The sun brings a servo motor's torque, 4.45 N m at the peak and reversing, into three 52-tooth planets of module 0.4, shifted by -0.5, on centres 13 mm from the axis, in a gearbox with a fixed 117-tooth ring and ratio 10. Taking the planets' front face as 0, their teeth end at 10 mm and the steel input hub begins at 18 mm, with a 7 H7 bore 11.5 mm deep and 14 mm outside round its first 6.9 mm. The sun has to find its own centre between the planets, turns at up to 6,000 rpm in grease, needs 0.03 mm backlash a mesh, and is made 3,000 times a year.

Ratio 10 with a 117-tooth ring gives 13 teeth. So few would be undercut at 20 degrees; a shift of +0.5 avoids that. I top the tips to 6.3 mm and keep the case to 0.07 mm, so their core stays tough. The steel is 16MnCr5, hobbed and case-hardened.

Between teeth and shank is a 4.55 mm neck, just under the tooth roots. It lets the hob run out and bends a little, so the teeth centre themselves. At the peak it sees 16 x 4,450/(π x 4.55³) = 240 MPa of shear, and a 1.5 mm radius eases both ends.

The shank is ground to 7.04 h6 and pressed in, with no key to weaken it. The loosest pair is 0.016 mm tight. That gives about 180 MPa of pressure and, over 7.3 mm with friction of 0.12, some 12 N m of grip. The teeth overlap the planets by 0.2 mm at each end.

The model, in build123d:

```python
"""Sun pinion. The neck has a radius at both ends; it lets the hob run out, and the teeth centre themselves between the planets.

z runs towards the hub from the front end of the sun's teeth, which lies 0.2 mm ahead of the planets' front face.
Names in _X are places along the axis from the gearbox's mounting face, 24 mm ahead of the planets' front face.
"""

import math
from build123d import *

MODULE, PRESSURE_ANGLE, SHIFT, BACKLASH = 0.4, 20, 0.5, 0.015
SUN_TEETH = 13
SUN_TIP_D = 6.3
CARRIER_X = 15
CARRIER_T = 8.4
THRUST_T = 0.5
END_PLAY = 0.1
PLANET_W = 10
CARRIER_FACE_X = CARRIER_X + CARRIER_T
PLANET_X = CARRIER_FACE_X + THRUST_T + END_PLAY
SUN_W, SUN_NECK_D, SUN_BLEND, SUN_SHANK_D, SUN_SHANK_L = 10.4, 4.55, 1.5, 7, 8
SUN_FIT = 0.04  # the h6 shank's oversize in the hub's H7 bore; this grip alone carries the motor's torque
SUN_X = PLANET_X - (SUN_W - PLANET_W) / 2
HUB_X = 42


def polar(r, angle):
    return (r * math.cos(math.radians(angle)), r * math.sin(math.radians(angle)))


def contour(rows, bore=False):
    """The (radius, z) points of a turned outside or bore, with its chamfers; both ends meet a flat face."""
    points = [Vector(row[0] / 2, row[1]) for row in rows]
    face = Vector(1 if bore else -1, 0)
    points, out = [points[0] + face, *points, points[-1] + face], []
    for before, here, after, row in zip(points, points[1:], points[2:], rows):
        out += [here + (side - here).normalized() * row[2] for side in (before, after)] if len(row) > 2 else [here]
    return [(round(p.X, 4), round(p.Y, 4)) for p in out]


def half_section(outside, inside=None):
    """The sketch to revolve: between an outside and a bore, or the axis."""
    outer = contour(outside)
    inner = contour(inside, bore=True) if inside else [(0, outer[0][1]), (0, outer[-1][1])]
    with BuildSketch(Plane.XZ) as section:
        with BuildLine():
            Polyline(*outer, *reversed(inner), close=True)
        make_face()
    return section.sketch


def gear_outline(teeth, shift, tip_d, root_d, thinner):
    """Involute teeth, the first on +x; for a ring, the outline of its bore."""
    pitch_r, alpha = MODULE * teeth / 2, math.radians(PRESSURE_ANGLE)
    base_r, involute = pitch_r * math.cos(alpha), lambda a: math.tan(a) - a
    thick = MODULE * (math.pi / 2 + 2 * shift * math.tan(alpha)) - thinner
    half = lambda r: math.degrees(thick / (2 * pitch_r) + involute(alpha) - involute(math.acos(base_r / max(r, base_r))))
    tip, root = tip_d / 2, root_d / 2
    start = max(root, base_r)
    with BuildLine() as tooth:
        for side in (-1, 1):
            ThreePointArc(*[polar(r, side * half(r)) for r in (start, (start + tip) / 2, tip)])
            if start > root:
                Line(*[polar(r, side * half(r)) for r in (root, start)])
        ThreePointArc(*[polar(tip, side * half(tip)) for side in (-1, 0, 1)])
        ThreePointArc(*[polar(root, a) for a in (half(root), 180 / teeth, 360 / teeth - half(root))])
    return Face(Wire([edge.rotate(Axis.Z, 360 * k / teeth) for k in range(teeth) for edge in tooth.edges()]))


def cut_teeth(teeth, shift, tip_d):
    return gear_outline(teeth, shift, tip_d, MODULE * (teeth - 2.5 + 2 * shift), BACKLASH)


SUN_SHANK_Z, SUN_HOBBED = HUB_X - SUN_X, SUN_W + SUN_BLEND
SUN_STEM = [(SUN_SHANK_D + SUN_FIT, SUN_HOBBED), (SUN_SHANK_D + SUN_FIT, SUN_SHANK_Z + SUN_SHANK_L, 0.4)]

with BuildPart() as sun:
    extrude(cut_teeth(SUN_TEETH, SHIFT, SUN_TIP_D), SUN_HOBBED, (0, 0, 1))
    revolve(half_section(SUN_STEM), Axis.Z)
    with BuildSketch(Plane.XZ):
        with Locations((SUN_NECK_D / 2 + SUN_BLEND, (SUN_W + SUN_SHANK_Z) / 2)):
            SlotOverall(SUN_SHANK_Z - SUN_W, 2 * SUN_BLEND, rotation=90)
    revolve(axis=Axis.Z, mode=Mode.SUBTRACT)

result = sun.part
```
